Anchors one end of a drive belt to a slotted rail, and stops the carriage at the end of its travel.

- The rail's face is 20 mm wide. Its slot runs down the middle: throat 6.2 mm, floor 6 mm below the face. Sliding M5 and M3 nuts fit in it.
- The belt is 6 mm wide and 1.3 mm thick and lies in the slot. Its end must hold 45 N.
- At one end of each belt the builder pulls the tail taut by hand, then locks it. The tail must be within reach for that.
- A 24 mm wheel rolls up to this part, its axle 10.2 mm above the rail's face. Its rim must stop before it comes within 20 mm of the rail's end, and pushes with up to 30 N.
- Indoors, dusty. Six go in each machine, 18,000 a year.

Holding and tensioning are separate jobs here, so one block has three openings in a row: an M5 hole, a slit for the tail, and an M3 hole for a screw that pinches the belt on the slot's floor.

The block is 22 x 20 x 8 mm, clear acrylic. The blank is laser cut; the holes and slit are routed, as the pinch hole and slit are too fine for the beam in this sheet. At 22 mm long, it stops the wheel's rim 21.8 mm from the rail's end, with 1.8 mm in hand.

The M5 hole is 5 mm from the outer end. At 400 N, friction of 0.3 on the rail's face holds 120 N against the 45 N belt. The slit, 2.5 x 8.5 mm, is at 11.5 mm, so it clears the M5 head by 1 mm and the tail can be gripped above the block.

The pinch hole is at 17 mm. Its screw threads into a nut in the slot, so its thrust goes into the rail's lips and does not lift the block.

The model, in build123d:

```python
"""Belt clamp."""

from build123d import *

M3, M5 = 3, 5
CLEAR = {M3: 3.4, M5: 5.8}
PLATE_T = 8  # sheet sorted to 7.7 to 8.3, so that no screw bottoms
PLATE_R = 2
CLAMP_L, CLAMP_W = 22, 20
CLAMP_SCREW_AT, CLAMP_SLIT_AT, CLAMP_PINCH_AT = 5, 11.5, 17  # from the rail's end
CLAMP_SLIT_W, CLAMP_SLIT_L = 2.5, 8.5

with BuildPart() as clamp:
    with BuildSketch():
        with Locations((CLAMP_L / 2, 0)):
            RectangleRounded(CLAMP_L, CLAMP_W, PLATE_R)
        with Locations((CLAMP_SCREW_AT, 0)):
            Circle(CLEAR[M5] / 2, mode=Mode.SUBTRACT)
        with Locations((CLAMP_SLIT_AT, 0)):
            SlotOverall(CLAMP_SLIT_L, CLAMP_SLIT_W, rotation=90, mode=Mode.SUBTRACT)
        with Locations((CLAMP_PINCH_AT, 0)):
            Circle(CLEAR[M3] / 2, mode=Mode.SUBTRACT)
    extrude(amount=PLATE_T)

result = clamp.part
```
